Please design the guard for four thin motor leads, two of 4.5 mm and two of 4 mm, where they run through the forearm's roll drive on a welding robot. Together they fill a 13 mm circle.

The datum is the gearbox's output face, on the roll axis. Ahead of it sits a rotating flange with a 7 mm thick web and a 28 mm bore, which carries your part. Screw heads of 8.5 mm stand on the web's front, on a 58 mm circle. Behind the datum a 29 mm hollow runs back 104 mm through gearbox and pulley, which turn at up to 2,750 rev/min. Just behind it the leads bend aside.

A split rubber grommet for a 22 mm bore grips the leads, from 3 mm behind the datum to 9 mm ahead. Your part turns with the flange, ±180°, and bears only the pull of the leads. Quantity: 300 a year, one per robot.

The grommet sets the bore at 22 mm. With a 2 mm wall the sleeve is 26 mm outside, which leaves 1.5 mm all round to the spinning pulley and gearbox.

It carries almost nothing, so it is turned from 6061-T6 and left bare. The bore is the same from end to end, and its mouths are chamfered 0.4 mm where the leads pass.

The sleeve goes in from the front. A 27.96 mm shoulder, 7 mm long, fills the web's bore and is held with retaining compound. A collar of 34 mm, 2 mm thick, stops against the web. The screw heads begin on a 49.5 mm circle, so the collar leaves them free. Its front face is 9 mm ahead of the datum, flush with the grommet.

At the back the sleeve runs 107 mm from the datum, so that it stands 3 mm out of the pulley. At 102 mm it would end 2 mm inside, and leave the pulley's spinning edge bare where the leads bend aside and can rub on it.

The model, in CadQuery:

```python
"""Cable sleeve."""

import cadquery as cq

PLAY = 0.04


def shaft(d):
    """The radius of a spigot that slips into a bore of this size."""
    return (d - PLAY) / 2


size = 0.4

SLEEVE_PROFILE = [
    (11, -107 + size),
    (11 + size, -107),
    (13 - size, -107),
    (13, -107 + size),
    (13, 0),
    (shaft(28) - size, 0),
    (shaft(28), size),
    (shaft(28), 7),
    (17 - size, 7),
    (17, 7 + size),
    (17, 9 - size),
    (17 - size, 9),
    (11 + size, 9),
    (11, 9 - size),
]

result = (
    cq.Workplane("XZ")
    .polyline(SLEEVE_PROFILE)
    .close()
    .revolve(360, (0, 0, 0), (0, 1, 0))
)
```
